Behind a robot's watertight hull sits a removable cover with a flat 2 mm deck. Two of these supports on the hull's rear wall hold the deck's ends up.

- Wall: two M4 clearance holes, one above the other, 94 and 120 mm over the ground. Their screws come from inside the hull, with seals under the heads.
- Deck: its underside lies 133 mm over the ground. One M4 screw comes down through it, 11 mm behind the wall.
- Once the cover is on, nobody can reach behind or under the support, so nothing there may need holding.
- Load: half the cover, plus a hand leaning on it with 50 N.
- The cover's own rear wall stands 49 mm behind the hull.
- Splash water.
- 400 a year.

Two faces at a right angle and three screws: that is a strip of 2 mm 5052 with one bend, cut by laser, 30 mm wide.

The upright runs from 86 to 133 mm, which leaves 8 mm below the lower screw. The lip is 20 mm long, so the deck's screw at 11 mm has metal all round it and keeps clear of the bend.

All three holes are 5.4 mm and take pressed-in M4 nuts. The screws from inside the hull and the one from above then find a fixed thread, and the cover goes on and off with a key from above.

A hand can lean on the deck's rear edge, 50 mm out, right over one support. Its 50 N then make 2500 N mm, and half the cover adds about 60. On the 30 × 2 section at the bend that is about 128 MPa. At the upper nut's hole, where 24.6 mm of the width are left, it is about 156 MPa. 5052-H32 typically yields at about 190 MPa, so the support holds, but only by a factor of 1.2.

CAD program (CadQuery, mm):

```python
"""Cowl bracket. Its back lies on y = 0, and its lip carries the rear deck."""

import cadquery as cq

CLINCH_HOLE = 5.4
SHEET = 2
HULL_REAR = -254
DECK = 135
ANGLE_W = 30
COWL_SCREW_Y = -265
COWL_BRACKET_ROWS = (94, 120)
COWL_BRACKET_LIP = 20

top = DECK - SHEET
bottom = COWL_BRACKET_ROWS[0] - 8

bracket = (
    cq.Workplane("YZ")
    .polyline([
        (0, bottom),
        (SHEET, bottom),
        (SHEET, top - SHEET),
        (COWL_BRACKET_LIP, top - SHEET),
        (COWL_BRACKET_LIP, top),
        (0, top),
    ])
    .close()
    .extrude(ANGLE_W / 2, both=True)
)

# The bend: radius SHEET inside, 2 * SHEET outside
bracket = bracket.edges(cq.selectors.NearestToPointSelector((0, SHEET, top - SHEET))).fillet(SHEET)
bracket = bracket.edges(cq.selectors.NearestToPointSelector((0, 0, top))).fillet(2 * SHEET)

bracket = (
    bracket
    .copyWorkplane(cq.Workplane("XZ"))
    .pushPoints([(0, z) for z in COWL_BRACKET_ROWS])
    .hole(CLINCH_HOLE, SHEET)
    .copyWorkplane(cq.Workplane("XY", origin=(0, 0, top)))
    .pushPoints([(0, HULL_REAR - COWL_SCREW_Y)])
    .hole(CLINCH_HOLE, SHEET)
)

result = bracket
```
